- An upright pinion that drives a tray-loading rack at any height of a disc changer's lift. 100,000 a year.
- Heights run from the top face of the chassis floor, sideways distances from the pinion's axis.
- Bearings: 3.1 mm holes in the 1 mm floor and in a 1 mm plate whose underside is at 58.7 mm.
- Rack: nylon, module 0.7, 4.3 mm high, reference line 3.71 mm from the axis. It must move 22 mm a turn. It works anywhere between 7.5 and 56.5 mm, and slides up and down along the teeth while they are in mesh.
- A moulded gear with a 2.92 mm bore is pressed on above the plate, from 60.2 to 66.2 mm.
- The chassis' rear wall stands 5 mm from the axis; its bend at the floor has a 0.8 mm inside radius.
- Torque: 20 N mm if the motor stalls, which is 5.7 N at the rack.
- Greased; -30 to 80 °C.

A turn of 22 mm at module 0.7 means ten teeth. So few would be undercut deeply, so they are shifted outward by 0.3 modules, which thickens their roots and matches the rack's 3.71 mm line.

The teeth are 58.4 mm long. Such a long, thin gear must stay straight, and the rack slides along it, so it is turned from 9 mm brass bar and hobbed right through. Brass cuts cleanly and runs well against nylon. With the rack at mid-height, 5.7 N bends the 5.7 mm core by about 0.005 mm; in plastic it would be some forty times more.

A 3 mm journal at each end runs in the sheet. The upper one is 7.8 mm long and carries the pressed gear. The tooth ends are bevelled 0.5 mm (0.6 mm on the 9 mm bar): the tips reach 4.4 mm out, and the bend at the floor begins to rise at 4.2 mm. The teeth end 0.3 mm below the plate, which leaves end play.

CAD program (FreeCAD, mm):

```python
"""Loading pinion."""

import math

import FreeCAD as App
import Part
from FreeCAD import Vector

FOOT = 2
COVER_T = 0.8
DIMPLE = 2
SHEET_T = 1
FLOOR_Z = FOOT + COVER_T + DIMPLE
FLOOR_TOP = FLOOR_Z + SHEET_T
PLATE_Z = 64.5
BACKLASH = 0.1
LOAD_MODULE, LOAD_TEETH, LOAD_SHIFT = 0.7, 10, 0.3  # deep teeth, which stay in mesh through the rack's sideways play; the shift thickens their roots
AXLE_D = 3
MOTOR_Z = 70.5


def bar(diameter, ends_z, bevel):
    """A round bar along z, bevelled at both ends."""
    cylinder = Part.makeCylinder(diameter / 2, ends_z[1] - ends_z[0], Vector(0, 0, ends_z[0]))
    rims = [edge for edge in cylinder.Edges if isinstance(edge.Curve, Part.Circle)]
    return cylinder.makeChamfer(bevel, rims)


def gear(teeth, z, width, m, shift):
    """Involute teeth of 20 degrees, the first on +x."""
    pitch_r, pressure = m * teeth / 2, math.radians(20)
    base_r, root_r, tip_r = pitch_r * math.cos(pressure), pitch_r + (shift - 1.25) * m, pitch_r + (shift + 1) * m
    thickness = (math.pi / 2 + 2 * shift * math.tan(pressure)) * m - BACKLASH

    def flank(r, k, side):
        roll = math.acos(min(base_r / r, 1))
        half = thickness / (2 * pitch_r) + math.tan(pressure) - pressure - math.tan(roll) + roll
        angle = 2 * math.pi * k / teeth + side * half
        return Vector(r * math.cos(angle), r * math.sin(angle), z)

    outline = []
    for k in range(teeth):
        outline += [
            Part.LineSegment(flank(root_r, k, -1), flank(base_r, k, -1)),
            Part.Arc(flank(base_r, k, -1), flank(pitch_r, k, -1), flank(tip_r, k, -1)),
            Part.LineSegment(flank(tip_r, k, -1), flank(tip_r, k, 1)),
            Part.Arc(flank(tip_r, k, 1), flank(pitch_r, k, 1), flank(base_r, k, 1)),
            Part.LineSegment(flank(base_r, k, 1), flank(root_r, k, 1)),
            Part.LineSegment(flank(root_r, k, 1), flank(root_r, (k + 1) % teeth, -1)),
        ]
    wire = Part.Wire([curve.toShape() for curve in outline])
    return Part.Face(wire).extrude(Vector(0, 0, width))


PINION_TEETH_Z = (0, PLATE_Z - FLOOR_TOP - 0.3)
PINION_ENDS_Z = (-2, MOTOR_Z + 1.5 - FLOOR_TOP)
PINION_BAR, PINION_BEVEL = 9, 0.6

pinion = gear(LOAD_TEETH, *PINION_TEETH_Z, LOAD_MODULE, LOAD_SHIFT)
blank = bar(PINION_BAR, PINION_TEETH_Z, PINION_BEVEL)  # the teeth's ends clear the chassis' bend and lead into the rack
blank.rotate(Vector(0, 0, 0), Vector(0, 0, 1), 180 / LOAD_TEETH)  # its seam lies in a gap between teeth
pinion = pinion.common(blank)

axle = bar(AXLE_D, PINION_ENDS_Z, 0.3)

result = pinion.fuse(axle)
Part.show(result)
```
